Datum: centreline, midway between the front and rear rotors, at ground level; x sideways, y aft, z up, in mm.
- Job: closes a small drone's hull over its main board (about 2 W of heat) and carries a plug-in sensor head.
- Middle shell below: rim at z 49.5, half-width 31.7 at y −58, 32.8 at −30, then 20.5 from −24 to 3 and 20.2 from there to the tail at 51.2. Ahead of −58 it curves in along the nose's cylinder, to y −70.5 on the centreline. Screw towers at (±22, −50.5) and (±9, 46.6), with 3.9 wide sockets at z 50.5.
- Nose: ends on an upright cylinder of radius 46 about (0, −24.5).
- Head: stem 15 wide, y −38.5 to −27.5, foot at z 59.5, corner radii 3.5 front and 1.5 rear; its socket is 8.6 × 2.6 at y −30.2, base at z 58.6.
- Folded front arms: reach z 51.7 at the sides, y −24 to −5. Their blades need everything beyond x ±19 above z 60, aft of y −9.
- Landing knock: an open arm pushes up with 80 N at (±32, −39).
- 100,000 a year, used outdoors.

The shell must seat on four towers, take the head and stay clear of folded arms and blades. I mould it in ABS, 1.2 mm thick, and run every inner feature up and down, so that the mould needs no slides.

The flanks are hollowed behind the shoulders, which leaves the folded blades their space. Notches up to z 52.1 clear the arms by 0.4 mm.

The 80 N knock lands on a thin rim. A web of about 1 mm therefore runs at 45° from each front screw post to that place, and the post takes the load.

The posts are 3.7 mm across at the tip and centre themselves in the 3.9 mm sockets. The head's well has 0.1 mm of play a side and copies the unequal corners, so the head cannot go in backwards. A shallow pocket in its floor locates the socket. Two slits of 3.4 × 1 mm let some warm air out.

The model, in CadQuery:

```python
"""Upper shell."""

import math
import cadquery as cq

WALL = 1.2
DRAFT = 1.0
DEEP_DRAFT = 0.6
CHIN = 39.5
BELT = 49.5
TRUNK_X = 20.5
TAIL = 51.5
TAIL_R = 2.5
SEAM_Y = -70.5
SEAM_R = 46
BODY = [(-87, 60.4, 15.3, 59.5, 16.5, 59.4, 25.2, 60.3, 28.3, 57.0, 29.0, 45.6),
        (-82, 62.0, 15.3, 60.9, 16.5, 60.6, 25.7, 61.8, 29.3, 57.8, 29.8, 42.7),
        (-76, 63.5, 15.4, 62.3, 16.9, 61.4, 26.0, 62.7, 29.9, 58.4, 30.5, 40.5),
        (-69, 64.5, 15.6, 63.2, 17.3, 62.0, 26.1, 62.9, 30.4, 58.5, 31.2, 39.7),
        (-59, 65.3, 16.0, 63.9, 17.9, 62.6, 26.3, 63.1, 30.8, 58.5, 31.7, CHIN),
        (-49, 65.8, 16.5, 64.3, 18.4, 63.1, 27.0, 63.6, 31.2, 58.8, 32.1, CHIN),
        (-36, 66.0, 17.5, 64.6, 19.2, 63.7, 27.9, 63.8, 31.7, 59.0, 32.6, CHIN),
        (-22, 65.8, 18.5, 64.0, 20.2, 63.7, 28.5, 63.0, 32.2, 58.5, 33.1, CHIN),
        (0, 64.5, 19.0, 62.8, 20.7, 62.5, 28.5, 61.0, 32.2, 57.0, 33.1, CHIN),
        (20, 62.7, 19.0, 61.0, 20.7, 60.7, 28.5, 59.0, 32.2, 55.5, 33.1, CHIN),
        (37, 60.4, 19.0, 58.8, 20.7, 58.5, 28.5, 57.0, 32.2, 54.0, 33.1, CHIN),
        (54, 57.4, 19.0, 55.9, 20.7, 55.6, 28.5, 54.5, 32.2, 52.5, 33.1, CHIN)]
FLANK = [(-40, 38.5, 59.0, 36.9, 60.4, 34.6, 62.4, 28.0),
         (-36, 35.6, 58.0, 34.0, 59.3, 30.6, 61.8, 22.3),
         (-31, 32.5, 56.8, 30.9, 58.1, 26.7, 61.3, 17.3),
         (-25, 29.4, 55.4, 27.8, 56.8, 23.2, 60.6, 13.6),
         (-17, 26.2, 53.9, 24.7, 55.5, 20.4, 59.7, 10.8),
         (-8, 23.3, 52.7, 21.9, 54.4, 18.5, 58.4, 8.6),
         (3, 21.1, 52.1, 19.8, 53.7, 17.4, 57.6, 7.8),
         (16, 20.3, 52.0, 19.0, 53.3, 16.9, 56.9, 6.5),
         (33, 20.25, 52.0, 18.1, 52.7, 16.6, 55.8, 4.5),
         (54, 20.2, 52.0, 17.0, 52.4, 15.9, 54.0, 1.5)]
FLANK_TOP = 68
SCOOP = [(-32.3, 27.7, 60.9, 0.5, -0.15), (-29, 25.0, 60.6, 3.2, 0.7), (-23, 21.9, 60.4, 3.5, 0.9), (-15, 19.0, 60.3, 2.7, 0.75), (-8, 17.4, 59.7, 1.8, 0.5),
         (-2, 16.5, 59.2, 0.6, -0.15)]
SLIT = (17.3, 7, 3.4, 1.0)  # x, y, length, width; wide enough for its steel
ARM_NOTCH = (-24, -5, 52.1)  # the canopy's skirt lets the folded front arm under it: y, y, z
PILOT = 1.35
BOSS = 3.8
STEM = (7.5, -38.5, -27.5)  # half width, y, y
WELL_Z = 59.5
HEADER_Y = -30.2
SOCKET_SIZE, SOCKET_SUNK = (8.6, 2.6, 4.4), 0.9  # a pocket in the well's floor locates the socket
POSTS, POST_Z = [(22, -50.5), (9, 46.6)], 50.5  # canopy screws, on each side


def tan(degrees):
    return math.tan(math.radians(degrees))


def both(half):
    """A whole outline from its +x half."""
    return [*half, *((-p[0], *p[1:]) for p in reversed(half) if p[0])]


def paired(shape):
    return cq.Workplane("XY").newObject([shape, shape.mirror("YZ")])


def rect(x0, x1, y0, y1, r=0):
    return [(x0, y0, r), (x1, y0, r), (x1, y1, r), (x0, y1, r)]


def corners(points):
    """Each corner of a closed outline: its place, the ways to its neighbours, its mitre inward, and whether it is convex."""
    at = [cq.Vector(p[0], p[1], 0) for p in points]
    turn = math.copysign(1, sum(a.cross(b).z for a, b in zip(at, at[1:] + at[:1])))
    for before, here, after in zip(at[-1:] + at[:-1], at, at[1:] + at[:1]):
        a, b = (before - here).normalized(), (after - here).normalized()
        m, n = cq.Vector(a.y, -a.x, 0) * turn, cq.Vector(-b.y, b.x, 0) * turn
        yield here, a, b, (m + n) * (1 / (1 + m.dot(n))), b.cross(a).z * turn > 0


def inset(points, by):
    """The outline moved inward; its corner radii follow."""
    radii = [p[2] if len(p) > 2 else 0 for p in points]
    return [(here.x + mitre.x * by, here.y + mitre.y * by, r and max(r - by * (1 if convex else -1), 0.2))
            for (here, _, _, mitre, convex), r in zip(corners(points), radii)]


def outline(points, level):
    """A closed wire of lines and corner arcs through (x, y, radius)."""
    spot, marks = lambda v: cq.Vector(v.x, v.y, level), []
    for (here, a, b, _, _), p in zip(corners(points), points):
        r, half = p[2] if len(p) > 2 else 0, math.acos(a.dot(b)) / 2
        marks.append([here + a * (r / math.tan(half)), here + (a + b).normalized() * (r / math.sin(half) - r),
                      here + b * (r / math.tan(half))] if r else [here])
    edges = []
    for this, following in zip(marks, marks[1:] + marks[:1]):
        edges += [cq.Edge.makeThreePointArc(*map(spot, this))] if len(this) == 3 else []
        edges.append(cq.Edge.makeLine(spot(this[-1]), spot(following[0])))
    return cq.Wire.assembleEdges(edges)


def stack(layers):
    """A solid ruled through (outline, level) layers."""
    return cq.Solid.makeLoft([outline(points, level) for points, level in layers], True)


def prism(points, start, end, draft=DRAFT):
    """The outline at start, drawn to end; it narrows on the way by the draft."""
    return stack([(inset(points, 0), start), (inset(points, abs(end - start) * tan(draft)), end)])


def block(x0, x1, y0, y1, z0, z1):
    return cq.Workplane("XY", origin=(x0, y0, z0)).box(x1 - x0, y1 - y0, z1 - z0, centered=False)


def post(at, d, start, end, draft=DEEP_DRAFT):
    """A round boss or core pin, d across at start, narrowing toward end."""
    length = end - start
    return cq.Solid.makeCone(d / 2, d / 2 - length * tan(draft), length, cq.Vector(*at, start), cq.Vector(0, 0, 1))


def pilot(at, d, start, end):
    """The hole for a thread-forming screw, with a lead-in at start."""
    return post(at, d + 0.05, start, end, 0.55).fuse(post(at, d + 0.7, start - 0.05, start + 0.6, 35))


def eased(rows, at):
    """The row at a station, on curves that pass through the given rows and never overshoot them."""
    rates = [[(v - u) / (b[0] - a[0]) for u, v in zip(a, b)] for a, b in zip(rows, rows[1:])]
    slopes = [rates[0], *([2 * p * q / (p + q) if p * q > 0 else 0 for p, q in zip(a, b)] for a, b in zip(rates, rates[1:])), rates[-1]]
    k = min(max(sum(r[0] <= at for r in rows) - 1, 0), len(rows) - 2)
    h = rows[k + 1][0] - rows[k][0]
    t = (at - rows[k][0]) / h
    return [(1 + 2 * t) * (1 - t) ** 2 * a + t * (1 - t) ** 2 * h * p + t * t * (3 - 2 * t) * b + t * t * (t - 1) * h * q
            for a, b, p, q in zip(rows[k], rows[k + 1], slopes[k], slopes[k + 1])]


def stations(start, end, count):
    return [start + (end - start) * k / (count - 1) for k in range(count)]


def flowing(section, rows, ys, wall=0.0):
    """A smooth body along y. section(row) gives (x, z, blend): blend is the share of each side that the corner's curve takes."""
    wires = []
    for y in ys:
        points, ahead = section(eased(rows, y)), section(eased(rows, y + 0.1))
        at = []
        for (here, _, _, mitre, _), p in zip(corners(points), ahead):
            lean = (cq.Vector(p[0], p[1], 0) - here).dot(mitre.normalized()) / 0.1
            moved = here + mitre * (wall * math.hypot(1, lean))
            at.append(cq.Vector(moved.x, y, moved.y))
        marks = [[here + (before - here) * p[2][0], here, here + (after - here) * p[2][1]] if p[2] else [here]
                 for before, here, after, p in zip(at[-1:] + at[:-1], at, at[1:] + at[:1], points)]
        edges = []
        for this, following in zip(marks, marks[1:] + marks[:1]):
            edges += [cq.Edge.makeBezier(this)] if len(this) == 3 else []
            edges += [cq.Edge.makeLine(this[-1], following[0])] if (this[-1] - following[0]).Length > 1e-6 else []
        wires.append(cq.Wire.assembleEdges(edges))
    return cq.Solid.makeLoft(wires)


def mirrored_section(half):
    return [*half, *((-x, z, blend and blend[::-1]) for x, z, blend in reversed(half) if x)]


def upper_section(row):
    _, crown, x1, z1, x2, z2, x3, z3, x4, z4, _, _ = row
    return [(x4, z4, (0.45, 0.4)), (x3, z3, (0.12, 0.08)), (x2, z2, None), (x1, z1, None), (0, crown, (1, 1))]


def canopy_section(row):
    belt, (x4, z4) = row[10], row[8:10]
    return mirrored_section([(belt + (belt - x4) * 4 / (z4 - BELT), BELT - 4, None), *upper_section(row)])


def flank_section(row):
    _, x0, z0, x1, z1, x2, z2, top = row
    return [(x0 + 0.03 * (z0 - 44), 44, None), (45, 44, None), (45, FLANK_TOP, None), (top, FLANK_TOP, None), (x2, z2, (0.2, 0.5)), (x1, z1, None),
            (x0, z0, (0.4, 0.1))]


def scoop_section(row):
    _, x, z, half, depth = row
    spot = lambda along, out: (x + (along * 0.78 + out * 0.62), z + (out * 0.78 - along * 0.62))
    return [(*spot(-half - 0.9, 0.9), None), (*spot(-half + 0.3 * half, -depth), (0.6, 0.45)), (*spot(half - 0.15 * half, -depth), (0.45, 0.4)),
            (*spot(half + 0.9, 0.9), None), (*spot(half + 0.9, 3), None), (*spot(-half - 0.9, 3), None)]


def seam(gap=0.0):
    """What lies behind the curved seam between the nose and the shells."""
    return (cq.Workplane("XY", origin=(0, SEAM_Y + SEAM_R, 30)).circle(SEAM_R - gap).extrude(40)
            .union(block(-60, 60, SEAM_Y + SEAM_R, 70, 30, 70)))


def tail_end(wall):
    """What lies ahead of the tail's wall, with its round corners."""
    return prism(both([(50, -80, 0), (50, 30, 0), (TRUNK_X + 3, 30, 0), (TRUNK_X + 0.1 - wall, TAIL - 0.1 - wall, TAIL_R + 0.5 - wall)]), BELT - 5, 70, 2)


def canopy_body(wall=0.0):
    """The canopy's outside, or with a wall the room under it."""
    return (cq.Workplane(obj=flowing(canopy_section, BODY, stations(-73 - wall, 53, 22), wall))
            .cut(paired(flowing(flank_section, FLANK, stations(-40, 54, 28), -wall)))
            .intersect(cq.Workplane(obj=tail_end(wall))))


def scoops(wall=0.0):
    return paired(flowing(scoop_section, SCOOP, stations(SCOOP[0][0] - wall, SCOOP[-1][0] + wall, 12), -wall))


def well_plan(grown=0.0):
    """The front corners are the rounder ones, so that the head goes in one way only."""
    half, front, back = STEM
    return inset(both([(half, front, 3.5), (half, back, 1.5)]), -grown)


def head_well(wall=0.0):
    """The socket in the canopy that takes the head's stem."""
    return prism(well_plan(0.1 + wall), WELL_Z - wall, 64.6 if wall else 68, -DEEP_DRAFT)


def socket_plan(grown=0.0):
    long, wide, _ = SOCKET_SIZE
    return inset(rect(-long / 2, long / 2, HEADER_Y - wide / 2, HEADER_Y + wide / 2), -grown)


def socket_pocket(wall=0.0):
    return prism(socket_plan(0.05 + wall), WELL_Z - SOCKET_SUNK - wall, WELL_Z - wall + 0.1, -3)


def slits():
    x, y, length, width = SLIT
    return paired(prism(rect(x - length / 2, x + length / 2, y - width / 2, y + width / 2, 0.3), 53, 64, -DRAFT))


def skirt_notches():
    y0, y1, z = ARM_NOTCH
    return paired(prism(rect(19, 36, y0, y1), BELT - 1, z, 3))


canopy = (
    canopy_body()
    .cut(canopy_body(WALL).cut(scoops(WALL)))
    .cut(scoops())
    .intersect(seam(0.05))
    .cut(block(-50, 50, -90, 60, 30, BELT))
    .cut(skirt_notches())
    .cut(slits())
    .union(head_well(WALL))
    .union(socket_pocket(WALL))
    .cut(head_well())
    .cut(socket_pocket())
    .cut(prism(socket_plan(-0.6), WELL_Z - 3, WELL_Z, -DRAFT))
)

web = (
    cq.Workplane(obj=stack([(rect(-2.5, 15, -0.48, 0.48), POST_Z + 2), (rect(-26, 15, -0.6, 0.6), 66)]))
    .rotate((0, 0, 0), (0, 0, 1), 45)
    .translate((*POSTS[0], 0))
    .intersect(canopy_body(WALL / 2))
)
canopy = canopy.union(paired(web.val()))  # ties each front post to the skirt that its arm bears on

for at, top in zip(POSTS, (62.8, 57.3)):
    canopy = canopy.union(paired(post(at, BOSS - 0.1, POST_Z, top, -DEEP_DRAFT)))
    canopy = canopy.cut(paired(pilot(at, PILOT, POST_Z, top - 0.8)))

result = canopy
```
